The rotor core of a six-pole servo motor is a stack of sheets, and this one forms its first and last quarters: 120 a motor, 180,000 a year. It sits on a 29.95 mm shaft with a keyway 6 mm wide whose floor is 12.7 mm from the axis, passes on up to 34 Nm at 6,000 rpm, and carries six glued arc magnets of 24 mm inner radius, each covering 50 degrees and giving 18 mWb per metre of stack, steady in the iron. Against the keyway the gaps between magnets must be turned by 7.5 degrees, one way in the last quarter and the other way in the first.

One sheet can serve both quarters: turned face down about the keyway's line, its 7.5 degrees change sign. That saves a second die, and at 180,000 a year one progressive die pays.

Since the field is steady, ordinary 0.5 mm M400-50A is good enough. The sheet is 48 mm across with a 30 mm bore. The 9 mm between them carries half a pole's flux at about 1 T.

Six pips, 4 mm wide and 0.8 mm high, stand in the 4.2 mm gaps between magnets and place them without a jig. A tongue 5.9 mm wide reaches 2 mm into the keyway. It sets the angle and backs up the glue, with 0.3 mm left above the keyway's floor.

Six 5 mm holes on a 39 mm circle take out a tenth of the sheet's weight. They lie near the middle of the poles, where little flux runs round the ring.

The part in build123d (millimetres):

```python
"""Rotor end lamination."""

from build123d import *

SLOTS = 18
SLOT_PITCH = 360 / SLOTS
TIP_R = 0.3
POLES = 6
CORE_SHEET = 0.5  # its field is steady
CORE_D = 48
CORE_BORE = 30
CORE_HOLE_D = 5
CORE_HOLE_CIRCLE = 39
TONGUE_W, TONGUE_H = 5.9, 2
MAGNET_RINGS = 4
MAGNET_STEP = SLOT_PITCH / MAGNET_RINGS  # the staggered rings give one slot pitch of skew
PIP_W, PIP_H = 4, 0.8  # the pips between the poles place the magnets
RING_SKEWS = [(k - (MAGNET_RINGS - 1) / 2) * MAGNET_STEP for k in range(MAGNET_RINGS)]
skew = RING_SKEWS[3]

with BuildPart() as sheet:
    with BuildSketch():
        Circle(CORE_D / 2)
        with PolarLocations(CORE_D / 2, POLES, 180 / POLES + skew):
            RectangleRounded(2 * PIP_H, PIP_W, TIP_R)
        Circle(CORE_BORE / 2, mode=Mode.SUBTRACT)
        with Locations((0, CORE_BORE / 2)):  # the tongue drives the shaft
            RectangleRounded(TONGUE_W, 2 * TONGUE_H, TIP_R)
        with PolarLocations(CORE_HOLE_CIRCLE / 2, POLES):
            Circle(CORE_HOLE_D / 2, mode=Mode.SUBTRACT)
    extrude(amount=CORE_SHEET)

result = sheet.part
```
